An optical encoder needs a body that ties its bearings, boards and dust shield together. Heights run rearward from the front face of the front bearing; x and y are from the axis.

- Two 8 × 16 × 5 bearings, butted, from 0 to 10 mm, inserted from the front and bonded. A 10 mm hub turns behind them. At 11.4 mm it widens to 17 mm, and it carries a 38 mm code disc with its front face at 12.4 mm and its track at radius 16 mm.
- Flat spring mount: rear face at −1 mm, M3 screws at x = ±18, y = 0.
- Detector board: underside at 10 mm, bore 22 mm, M2 screws at (±12.5, −18.3), 2 mm dowels at (±8.3, −17.6). It must sit true to the bearings.
- Main board: underside at 16 mm, M2 screws at radius 22.5 mm, at 45°, 135°, 195° and 345°.
- Dust shield: 54 mm across, standing at 8 mm, M2 screws at (±6.5, −23).
- Two screws of the mount are driven from behind, past this body, which limits its diameter to 56 mm.
- About 90 °C, vibration. 20,000 a year.

All the accuracy is between bearing bore and detector; the rest only has to hold. So the body is die cast in A380 and machined where it counts.

A 54 mm plate, 3 mm thick at its rim, carries the dust shield. The bearing boss passes through its middle, bored 16.02 mm to leave a film for the adhesive. A 1 mm lip with a 13 mm hole stops the outer ring and clears the 10 mm hub. Behind the plate the boss stays under 22 mm, so the detector board fits round it.

Two legs reach forward to the spring mount. They are turned in the same chucking as the bore, which sets the mount square to the axis. Four 5 mm posts carry the main board.

The detector's bosses are faced to 10 mm and drilled for its dowels from the bearing seat. The board then needs no adjustment sideways. All cast walls have draft along the axis, so the die opens without slides.

The model, in OpenSCAD:

```openscad
// Encoder housing. z = 0 is the front face of its plate, which is at 5 mm in the brief.
//
// Names in _Z are depths in the motor, where the brief's zero lies at 117.

$fn = 192;

STOCK = 0.5;  // left on die castings for machining
PITCH = [[2, 0.4], [2.5, 0.45], [3, 0.5], [4, 0.7], [5, 0.8]];
ENCODER_BEARING = [8, 16, 5, 10.6];  // 688
ENCODER_BEARING_Z = 117;
GLUE_PLAY = 0.02;
TIE_COUNTERBORE = 7.2;
ENCODER_MOUNT_Z = 115.5;
MOUNT_T = 0.5;
HOUSING_Z = 122;
MOUNT_LEG_X = 18;
PAD_D = 6.5;
HOUSING_D = 54;
HOUSING_T = 3;
HOUSING_LIP_D = 13;
HOUSING_FACE_D = 46;
LEG_THREAD = 6.3;
HUB_Z = ENCODER_BEARING_Z + 2 * ENCODER_BEARING[2];
DETECTOR_Z = 127;
DETECTOR_HOLES = [[12.5, -18.3], [-12.5, -18.3]];
DOWELS = [[8.3, -17.6], [-8.3, -17.6]];
MAIN_BOARD_Z = 133;
POST_R = 22.5;
POST_ANGLES = [45, 135, 195, 345];
POST_THREAD = 5.2;
DUST_RING_HOLES = [[6.5, -23], [-6.5, -23]];

MOUNT_LEGS = [[MOUNT_LEG_X, 0], [-MOUNT_LEG_X, 0]];
POSTS = [for (a = POST_ANGLES) POST_R * [cos(a), sin(a)]];

mouth = ENCODER_BEARING_Z - HOUSING_Z;
floor_z = HUB_Z - HOUSING_Z;
feet = ENCODER_MOUNT_Z + MOUNT_T - HOUSING_Z;
root = 1;  // how far bosses reach into the plate
eps = 0.01;

function drill_depth(size, thread) = thread + 2.5 * lookup(size, PITCH);

// A round boss from z = start to z = end, narrowing that way by the draft angle.
module boss(d, start, end, angle) {
    length = abs(end - start);
    translate([0, 0, start])
        rotate([end > start ? 0 : 180, 0, 0])
            translate([0, 0, -root])
                cylinder(h = length + root,
                         r1 = d / 2 + root * tan(angle),
                         r2 = d / 2 - length * tan(angle));
}

// A blind tapped hole down from z = 0, with the tap drill and its point.
module tapped(size, thread) {
    core = (size - lookup(size, PITCH)) / 2;
    depth = drill_depth(size, thread);
    rotate_extrude()
        polygon([[0, eps], [size / 2, eps], [size / 2, -thread], [core, -thread],
                 [core, -depth], [0, -depth - 0.36 * core]]);
}

module detector_bosses() {
    for (i = [0 : len(DETECTOR_HOLES) - 1])
        hull()
            for (c = [DETECTOR_HOLES[i], DOWELS[i]])
                translate(c) boss(4.6, HOUSING_T, DETECTOR_Z - HOUSING_Z + STOCK, 3);
}

// z = 0 is the front face of its plate.
module housing_casting() {
    seat = ENCODER_BEARING[1] / 2;
    plate_r = (HOUSING_D + 0.4) / 2;
    difference() {
        union() {
            translate([0, 0, -STOCK])
                cylinder(h = HOUSING_T + STOCK, r1 = plate_r,
                         r2 = plate_r - (HOUSING_T + STOCK) * tan(2));
            rotate_extrude()
                polygon([[0, mouth], [seat + 2.3, mouth], [seat + 2.6, 0], [seat + 2.5, HOUSING_T],
                         [seat + 2.3, floor_z + 1], [0, floor_z + 1]]);
            for (c = MOUNT_LEGS)
                translate(c) boss(PAD_D + 0.5, -STOCK, feet - STOCK, 2);
            for (c = POSTS)
                translate(c) boss(5, HOUSING_T, MAIN_BOARD_Z - HOUSING_Z, 2);
            detector_bosses();
        }
        translate([0, 0, floor_z - STOCK])
            cylinder(h = 1 + STOCK + eps, r1 = HOUSING_LIP_D / 2 + 0.1, r2 = HOUSING_LIP_D / 2);
    }
}

module machined_faces() {
    seat = (ENCODER_BEARING[1] + GLUE_PLAY) / 2;
    rotate_extrude()
        polygon([[40, 0], [HOUSING_FACE_D / 2, 0], [HOUSING_FACE_D / 2, feet], [seat + 0.3, feet],
                 [seat + 0.3, mouth], [seat, mouth + 0.3], [seat, floor_z],
                 [0, floor_z], [0, feet - 1], [40, feet - 1]]);
}

difference() {
    housing_casting();
    machined_faces();
    for (c = MOUNT_LEGS)
        translate([c.x, c.y, feet]) rotate([180, 0, 0]) tapped(3, LEG_THREAD);
    for (c = POSTS)
        translate([c.x, c.y, MAIN_BOARD_Z - HOUSING_Z]) tapped(2, POST_THREAD);
    // The detector's bosses are faced to set its gap to the disc, and two dowels set it on the track
    for (c = concat(DETECTOR_HOLES, DOWELS))
        translate([c.x, c.y, DETECTOR_Z - HOUSING_Z]) cylinder(h = 1, d = TIE_COUNTERBORE);
    for (c = concat(DETECTOR_HOLES, DUST_RING_HOLES, DOWELS))
        translate(c) cylinder(h = 40, d = 2, center = true);
}
```
